Design the right half of a drone's fuselage skin. Sizes are in mm: x aft from the nose, z up from a datum under the keel.

- Outside shape, smooth through these stations (x: half width, bottom, top): 60: 55, 188, 315; 285: 103, 168, 385; 620 to 960: 118, 164, 401; 1260: 104, 188, 396.
- It meets a nose cap at x 38, a cowl at x 1262 and its left twin on the centre plane.
- Frame edges stand 1.5 inside the outer surface and are bonded to it.
- Flush covers fill the top above a line through (66, 291), (238, 335), (346, 349) and (610, 354), the wing's place at x 702 to 1042 above z 338, and the belly at x 430 to 676 below z 251 and x 1100 to 1225 below z 232.
- Legs with ends 16 across plug in at x 392 and 1067, z 207, splayed 40° from upright. Two M12 switches sit at x 420 and 590, z 322. A 6 mm drain tube passes the floor at x 860, y 15.
- The wing lifts this half with 640 N through ribs bonded inside, 120 tall.
- Sea air and sun; 40 a year.

This is a large, smoothly curved shell in small numbers, so I form it from PC-ABS sheet over a simple tool and rout the edges and openings. Split on the centre plane, the half has no undercut and draws off sideways. Bare PC-ABS yellows and turns brittle in the sun, so the outside is painted grey.

The wall is 1.4 mm, which leaves a 0.1 mm bond line to frames that stand 1.5 mm inside. Even if a single 120 mm rib brought in all 640 N, the shear would be 640 / (120 x 1.4) = 3.8 MPa.

The edge stops 0.075 mm short of the centre plane, so the two halves share a 0.15 mm bond line. Every cover opening is 0.4 mm larger all round than its cover, with rounded corners. The legs pass through slots 30 long and 18 high, the switches through 12 mm holes, and the drain tube through a 6.2 mm hole with room for glue.

The part in CadQuery (millimetres):

```python
"""Right side."""

import math
import cadquery as cq

SKIN = 1.4
GLUE = 0.1
SEAM = 0.4
PARTING = 0.075
FUSELAGE = ((0, 0, 240, 240, 240, 2), (10, 24, 212, 274, 240, 2), (60, 55, 188, 315, 245, 2.1), (160, 84, 175, 355, 252, 2.3),
            (285, 103, 168, 385, 262, 2.4), (420, 113, 165, 397, 272, 2.5), (620, 118, 164, 401, 285, 2.6), (960, 118, 164, 401, 285, 2.6),
            (1110, 114, 172, 400, 290, 2.6), (1260, 104, 188, 396, 290, 2.5), (1385, 86, 205, 379, 290, 2.3), (1495, 52, 240, 340, 290, 2))
NOSE_CAP_END, COWL_X = 38, 1262
HATCH_SEAM = ((66, 291), (238, 335), (346, 349), (610, 354))  # x, z; the two hatches meet at the third point
BELLY_X, BELLY_Z = (430, 540, 676), 251
SADDLE_X = (702, 1042)
SADDLE_Z = 338
SERVICE_X = (1100, 1225)
SERVICE_Z = 232
COVER_R = 8.5
SWITCHES = {"main switch": (420, 322), "ignition switch": (590, 322)}  # x, z on the right side
FITTING_D = 12
PLY_THICK = 6
LEG_FRAME_X = 373
REAR_FRAME_X = 1048
DRAIN_AT = (860, 15)
DRAIN = (6, 4, 14)
SOCKET = (20, 40, 65)
BRIDGE_T = 3
LEG_X = tuple(x + PLY_THICK + BRIDGE_T + SOCKET[0] / 2 for x in (LEG_FRAME_X, REAR_FRAME_X))
LEG_Z = 207
LEG_SLOT = (30, 18)


def last_below(values, u):
    """The index of the last of the rising values that is not above u."""
    return sum(v <= u for v in values) - 1


def through(knots, values, u):
    """A smooth curve through the values that never overshoots them."""
    rates = [(b - a) / (q - p) for a, b, p, q in zip(values, values[1:], knots, knots[1:])]
    slopes = [rates[0], *(2 * p * q / (p + q) if p * q > 0 else 0 for p, q in zip(rates, rates[1:])), rates[-1]]
    k = min(max(last_below(knots, u), 0), len(rates) - 1)
    h = knots[k + 1] - knots[k]
    t = (u - knots[k]) / h
    return (1 + 2 * t) * (1 - t) ** 2 * values[k] + t * (1 - t) ** 2 * h * slopes[k] + t * t * (3 - 2 * t) * values[k + 1] + t * t * (t - 1) * h * slopes[k + 1]


def row_at(rows, x, wall=0.0):
    """Half width, bottom, top, widest line and fullness at x, one wall under the surface. A body that starts in a point has a round nose."""
    along = (lambda v: math.sqrt(max(v - rows[0][0], 0))) if rows[0][1] == 0 else (lambda v: v)
    knots, columns = [along(r[0]) for r in rows], list(zip(*rows))[1:]
    at = lambda v: [through(knots, c, along(v)) for c in columns]
    w, low, high, mid, n = at(x)
    if wall:
        ball = [(at(x + wall * math.sin(a)), wall * math.cos(a)) for a in map(math.radians, range(-87, 88, 3))]
        w, low, high = min(r[0] - c for r, c in ball), max(r[1] + c for r, c in ball), min(r[2] - c for r, c in ball)
    return w, low, high, mid, n


def arch(x, w, mid, high, n, count=12):
    """Half of a section, from side to side over its crown."""
    fine = [cq.Vector(x, w * math.copysign(abs(math.cos(t)) ** (2 / n), math.cos(t)), mid + high * round(math.sin(t), 12) ** (2 / n)) for t in (k * math.pi / 180 for k in range(181))]
    run = [0.0]
    for a, b in zip(fine, fine[1:]):
        run.append(run[-1] + (b - a).Length)
    points = [fine[0]]
    for k in range(1, count):
        s = run[-1] * k / count
        i = last_below(run, s)
        points.append(fine[i] + (fine[i + 1] - fine[i]) * ((s - run[i]) / (run[i + 1] - run[i])))
    points.append(fine[-1])
    ways = [cq.Vector(0, 0, math.copysign(run[-1] / count, way * high)) for way in (1, -1)]
    return cq.Edge.makeSpline(points, tangents=ways, parameters=[float(k) for k in range(count + 1)], scale=False)


def steps(x0, x1, count, nose=0.0):
    """Stations from x0 to x1, which crowd together over the share of them that lies in a nose."""
    grade = lambda u: (u * u / (2 * nose) if u < nose else u - nose / 2) / (1 - nose / 2)
    return [x0 + (x1 - x0) * grade(k / (count - 1)) for k in range(count)]


def hull(rows, stations, wall=0.0):
    """A smooth body, or the room in it."""
    sections = []
    for x in stations:
        w, low, high, mid, n = row_at(rows, x, wall)
        sections.append(cq.Wire.assembleEdges([arch(x, w, mid, high - mid, n), arch(x, w, mid, low - mid, n)]))
    return cq.Solid.makeLoft(sections)


def skin_spot(body, x, z):
    """A workplane on the body's surface, with z outward."""
    inside = cq.Edge.makeLine(cq.Vector(x, 0, z), cq.Vector(x, 200, z)).intersect(body)
    hit = max(inside.Vertices(), key=lambda v: v.Y)
    point = hit.Center()
    normal = min(body.Faces(), key=lambda f: f.distance(hit)).normalAt(point)
    return cq.Workplane(cq.Plane(origin=point, normal=normal * math.copysign(1, normal.y)))


def hatch_outline(grow):
    (x0, z0), (x1, z1), (x2, z2), (x3, z3) = HATCH_SEAM
    return (
        cq.Workplane("XZ")
        .moveTo(x0 - grow, z0 - 1.4 * grow)
        .threePointArc((x1, z1 - grow), (x2, z2 - grow))
        .lineTo(x3 + grow, z3 - grow)
        .lineTo(x3 + grow, 440)
        .lineTo(x0 - grow, 440)
        .close()
        .extrude(-200)
        .edges("|Y and (<X or >X) and (not >Z)")
        .fillet(COVER_R + grow)
    )


def square_outline(x0, x1, z, beyond, grow):
    rounded = "<Z" if beyond > z else ">Z"
    z -= grow if beyond > z else -grow
    return (
        cq.Workplane("XZ")
        .polyline([(x0 - grow, z), (x1 + grow, z), (x1 + grow, beyond), (x0 - grow, beyond)])
        .close()
        .extrude(-200)
        .edges("|Y")
        .edges(rounded)
        .fillet(COVER_R + grow)
    )


def leg_slot(x):
    return cq.Workplane("XZ", origin=(x, 60, LEG_Z + 1)).slot2D(*LEG_SLOT).extrude(-70)


stations = steps(0.15, FUSELAGE[-1][0] + 3, 32, nose=0.3)
fuselage = hull(FUSELAGE, stations)
room = hull(FUSELAGE, stations[2:], SKIN)

right_half = cq.Workplane(origin=(NOSE_CAP_END + GLUE, PARTING, -1000)).box(
    COWL_X - NOSE_CAP_END - GLUE, 200 - PARTING, 2000, centered=False
)
shell = cq.Workplane(obj=fuselage).cut(cq.Workplane(obj=room)).intersect(right_half)

# hatches, saddle, belly and service covers
shell = (
    shell.cut(hatch_outline(SEAM))
    .cut(square_outline(*SADDLE_X, SADDLE_Z, 440, SEAM))
    .cut(square_outline(BELLY_X[0], BELLY_X[-1], BELLY_Z, 120, SEAM))
    .cut(square_outline(*SERVICE_X, SERVICE_Z, 120, SEAM))
)

for x in LEG_X:
    shell = shell.cut(leg_slot(x))

# drain and switches
shell = shell.cut(cq.Workplane(origin=(*DRAIN_AT, 150)).circle(DRAIN[0] / 2 + GLUE).extrude(30))
for x, z in SWITCHES.values():
    shell = shell.cut(skin_spot(fuselage, x, z).circle(FITTING_D / 2).extrude(5, both=True))

result = shell
```
